Four uprights form the corners of a cabinet that carries a robot bench, each taking up to 850 N downward while the arms above swing. Each stands on a beam 40 mm wide and reaches 634 mm up from it to the underside of the bench; 40 mm square steel rails meet its two inward faces flush with both ends, and sheet panels lie on its two outward faces, held by M5 screws on each face's centre line at 70 and 544 mm above the foot. The panels come off for service, the room is indoors but wet at times, and 160 uprights are needed a year.

The rails are 40 mm square steel, so a 40 x 40 mm tube in S235 welds to them flush and gives the panels a flat seat. It is sawn to 634 mm.

Strength doesn't decide the wall. At the screw holes a 3 mm wall leaves about 390 mm², and 850 N gives some 2 MPa. The thickness makes welding easy and gives the panels' fixings a firm hold, but it is too thin for a lasting M5 thread. So each outward face has two 7 mm holes for flush rivet nuts, with a small countersink for their heads.

The holes lie on the centre lines of two adjoining faces at equal heights. Turned by a quarter from corner to corner, one leg therefore fits all four places. They are drilled after the frame is welded, so that welding can't shift them. Bare S235 would rust in a room that is wet at times, so the drilled frame is painted grey before the rivet nuts go in.

The part in FreeCAD (millimetres):

```python
"""Leg."""

import FreeCAD as App
import Part
from FreeCAD import Vector

BENCH_Z = 800
DECK_T = 12
SECTION = 40
SECTION_WALL = 3
SECTION_CORNER = 4
CASTOR_H, LEG_PAD = 82, 12
BEAM_H = 60
FRAME_BOTTOM, FRAME_TOP = CASTOR_H + LEG_PAD + BEAM_H, BENCH_Z - DECK_T
LEG_L = FRAME_TOP - FRAME_BOTTOM
PANEL_SCREWS = (70, LEG_L - 90)  # above the foot of the legs
RIVET_NUTS = {5: (7, 11.5, 5.5), 6: (9, 14.5, 6.5)}  # flush rivet nuts: hole, length, and the depth at which the thread starts


def spin(angle):
    return App.Placement(Vector(0, 0, 0), App.Rotation(Vector(0, 0, 1), angle))


def radial(count, radius, z):
    out = App.Placement(Vector(radius, 0, z), App.Rotation(Vector(0, 1, 0), 90))
    return [spin(360 * k / count) * out for k in range(count)]


def rounded_bar(size, corner, length):
    bar = Part.makeBox(size, size, length, Vector(-size / 2, -size / 2, 0))
    upright = [e for e in bar.Edges if e.BoundBox.ZLength > length / 2]
    return bar.makeFillet(corner, upright)


def square_tube(length):
    outer = rounded_bar(SECTION, SECTION_CORNER, length)
    inner = rounded_bar(SECTION - 2 * SECTION_WALL, SECTION_CORNER - SECTION_WALL, length)
    return outer.cut(inner)


def rivet_holes(m, places):
    d = RIVET_NUTS[m][0]
    sink = d + 1  # countersink: diameter at the face
    r, start = d / 2, 0.3
    sink_depth = sink / 2 - r
    bore = Part.makeCylinder(r, SECTION_WALL + 0.3 - sink_depth, Vector(0, 0, -SECTION_WALL - 0.3))
    mouth = Part.makeCone(r, sink / 2 + start, sink_depth + start, Vector(0, 0, -sink_depth))
    cutter = bore.fuse(mouth)
    return [cutter.transformed(at.toMatrix()) for at in places]


def leg_holes():
    return rivet_holes(5, [at for z in PANEL_SCREWS for at in radial(4, SECTION / 2, z)[:2]])


result = square_tube(LEG_L)
for hole in leg_holes():
    result = result.cut(hole)
Part.show(result)
```
